Under a glass lifter's tilting head hangs a bought rotary actuator, and this part joins the two. Measured from the tilt pin, the actuator's flat foot lies 52 mm below, and has M12 threads 55 mm to each side, 38 mm ahead and 42 mm behind; two 10 mm dowel holes lie on the centre line at those same distances. Two upright plates, 10 mm thick and 60 mm apart inside, come down from the pin and are welded on, from 40 mm ahead to 52 behind. Pane and yoke weigh 8.5 kN and hang 345 mm ahead of the pin, the pane up to 170 mm off to one side; with the pane facing down, that force acts along the joint. Sixty a year, outdoors.

The hanging load pries the foot off about its rear edge: 8.5 kN × 0.4 m puts some 18 kN on each front bolt. The bolts sit 15 mm outside the upright plates, so the saddle bends there. In 14 mm S355, spread over about 45 mm, that's roughly 185 MPa, or 240 with the pane off to one side. It's laser-cut from 16 mm plate, 144 x 112 mm, which leaves room for the weld fore and aft of the uprights. The bolt holes are 13 mm and can't locate anything, so two dowels are pressed into 9.97 mm holes. They set the actuator's position and take the 8.5 kN along the joint, at 54 MPa in shear. With the pane facing down and 170 mm off to one side, the load also twists the foot: 8.5 kN × 0.17 m, over the 80 mm between the dowels, puts 18 kN across each. That makes about 235 MPa in all, so they must be hardened pins, which bear it easily. Welding will bow the plate, so its lower face is machined flat afterwards, down to 14 mm, and the dowel holes are drilled and reamed only then.

CAD program (CadQuery, mm):

```python
"""Head saddle, drawn upside down: the actuator lies against its upper face as drawn. The origin is 38 mm below the tilt pin, and ahead is -y."""

import cadquery as cq

SADDLE_T = 14
SADDLE_BOLTS = [(x, u) for x in (-55, 55) for u in (-42, 38)]
SADDLE_DOWELS = (-42, 38)
DOWEL_SEAT = 9.97

t = SADDLE_T

result = (
    cq.Workplane("XY")
    .center(0, 2)
    .rect(144, 112)
    .extrude(t)
    .edges("|Z")
    .fillet(8)
    .cut(
        cq.Workplane("XY")
        .pushPoints([(x, -u) for x, u in SADDLE_BOLTS])
        .circle(13 / 2)
        .extrude(t)
    )
    .cut(
        cq.Workplane("XY")
        .pushPoints([(0, -u) for u in SADDLE_DOWELS])
        .circle(DOWEL_SEAT / 2)
        .extrude(t)
    )
)
```
